The leg lever of a weight bench has a sloping upper arm and a second arm that hangs from it. The hanging arm carries the weight plates and the shin rollers, and is yours to design.

Datum is where the two arms' axes cross. The upper arm is a 50.8 mm round tube that rises forward at 15°; the joint is welded. A 25.4 mm weight peg runs fore and aft through your arm, 298 below the datum, and is welded in. A 25.4 mm roller tube crosses sideways, 330 below; it is pushed through after painting. The foam rollers on it begin 25.9 from the mid-plane. A plate's edge passes 31 ahead of the axis, about 70 below the datum. The floor is 533 below.

Plates of 45 kg bend the arm with up to 137 N·m at the top. The user's shins touch the lower end. Build rate: 20,000 a year.

The rollers and the plate leave room for 25.9 mm to each side and 31 mm in front, so a 50.8 mm round tube fits and matches the upper arm. In S235 with a 1.5 mm wall, its section modulus is 2,780 mm³: 137 N·m gives 49 MPa. The thin wall keeps down the weight that the user swings.

The top is coped to the upper arm's curve and slope. With two tubes of one diameter, a full cope would run out into feather edges at the sides, which burn away in welding. The ears are therefore cut off 14 mm short of the upper arm's axis.

The peg's hole is 25.8 mm, close enough to weld. The roller tube's is 26 mm, to leave room for paint. The two tubes cross with 6.6 mm between them.

The arm ends 33 mm below the roller's axis and 170 mm above the floor. Its open end takes a standard 2 in plug. It is sawn, coped, drilled, welded and powder coated.

The part in OpenSCAD (millimetres):

```openscad
// Drop arm.

$fn = 96;

THIN_WALL = 1.5;
TUBE = 50.8;
// for a 25.4 tube: painted and pushed through, or bare and welded in
TUBE_HOLE = 26;
WELD_HOLE = 25.8;
PIVOT_X = -1169;
PIVOT_Z = 528;
ARM_RISE = 15;
DROP_X = -1188;
DROP_BOTTOM = 170;
DROP_ROLLER_Z = 203;
WEIGHT_Z = 235;
DROP_TOP = PIVOT_Z + (PIVOT_X - DROP_X) * tan(ARM_RISE);
DROP_EARS = 14;

module mitre() {
    translate([0, 0, -DROP_EARS])
        rotate([0, ARM_RISE, 0])
            translate([-TUBE, -TUBE, 0])
                cube([2 * TUBE, 2 * TUBE, TUBE]);
}

module saddle() {
    rotate([0, 90 + ARM_RISE, 0])
        cylinder(d = TUBE, h = 2 * TUBE, center = true);
}

module roller_hole() {
    translate([0, 0, DROP_ROLLER_Z - DROP_TOP])
        rotate([90, 0, 0])
            cylinder(d = TUBE_HOLE, h = 2 * TUBE, center = true);
}

module weight_hole() {
    translate([0, 0, WEIGHT_Z - DROP_TOP])
        rotate([0, 90, 0])
            cylinder(d = WELD_HOLE, h = 2 * TUBE, center = true);
}

module arm() {
    difference() {
        translate([0, 0, DROP_BOTTOM - DROP_TOP])
            linear_extrude(height = DROP_TOP - DROP_BOTTOM)
                difference() {
                    circle(d = TUBE);
                    circle(r = TUBE / 2 - THIN_WALL);
                }
        mitre();
        saddle();
        roller_hole();
        weight_hole();
    }
}

arm();
```
